- Closes a dispensing head from below: it holds eight valves up in their bores and covers the board that drives them.
- Datum: middle of the valve row, on the head's flat underside; x right, y back.
- Valves: 9 mm pitch along y. Each rests on a flange of 6.96 mm at the datum plane. A nose of 4.2 mm goes on down, and its jet leaves 9.5 mm below.
- Load: 1 bar at a 3.1 mm inlet pushes each valve down with at most 0.75 N. They may not sag visibly.
- Board pocket: x = -45 to -2.5, y = -35.5 to 35.5.
- Threads in the head: M2.5 at (-8, ±39) and (-44, 39).
- Cable sleeve: at x = -36 on the rear edge, standing 0.4 mm too tall for its notch, to be pressed in.
- The head's underside spans x = -51 to 5 and y = ±42.5. Its weight can rest on the plate below, so grams count.
- Splashed with reagent, wiped with 70 % ethanol.
- 500 a year.

Holding valves takes stiffness, while covering a board takes only a lid. The plate therefore has two thicknesses, milled from one piece of aluminium 6061-T6 and anodised.

Along the valves it is 6 mm thick. Two screws 78 mm apart carry all eight, up to 6 N together. The solid strip behind the noses is 10.8 mm wide and sags 5 x 6 x 78³/(384 x 69,000 x 194) = 0.003 mm. At 1.5 mm thickness it would sag 64 times as much, 0.18 mm.

Over the board, 1.5 mm is enough. The step saves about 36 g. The lid overlaps the pocket by 3 mm on the left and 6.5 mm at front and rear, and its rear edge presses the cable sleeve into its notch.

The noses stand in slots 4.4 mm wide, open to the right. They leave a ledge of about 1.3 mm under each side of a valve's flange. The jets still leave 3.5 mm below the plate, so it doesn't touch the wells first.

CAD program (OpenSCAD, mm):

```openscad
// Tip plate.

$fn = 96;

eps = 0.01;
HEAD_W = 85;
TIPS = [for (i = [0:7]) 9 * (3.5 - i)];  // pitch 9
SLEEVE_D = 4.2;
TIP_PLATE_T = 6;
LID_T = 1.5;
TIP_SCREWS = [for (y = [-39, 39]) [-8, y]];
LID_SCREW = [-44, 39];

w = HEAD_W / 2 - 0.5;

// Rectangle with corners r
module rect(x0, x1, y0, y1, r) {
    translate([x0 + r, y0 + r])
        offset(r)
            square([x1 - x0 - 2 * r, y1 - y0 - 2 * r]);
}

module slot(length, d) {
    hull()
        for (x = [-length / 2, length / 2])
            translate([x, 0])
                circle(d = d);
}

difference() {
    translate([0, 0, -TIP_PLATE_T])
        linear_extrude(TIP_PLATE_T)
            difference() {
                rect(-48, 4, -w, w, 2);

                // a comb: each valve's nose stands in a slot
                for (y = TIPS)
                    translate([4, y])
                        slot(8, SLEEVE_D + 0.2);

                for (p = concat(TIP_SCREWS, [LID_SCREW]))
                    translate(p)
                        circle(d = 2.7);
            }

    // leaves the lid behind the comb
    translate([-48 - 1, -w - 1, -TIP_PLATE_T - eps])
        cube([-13 + 48 + 1, 2 * w + 2, TIP_PLATE_T - LID_T + eps]);
}
```
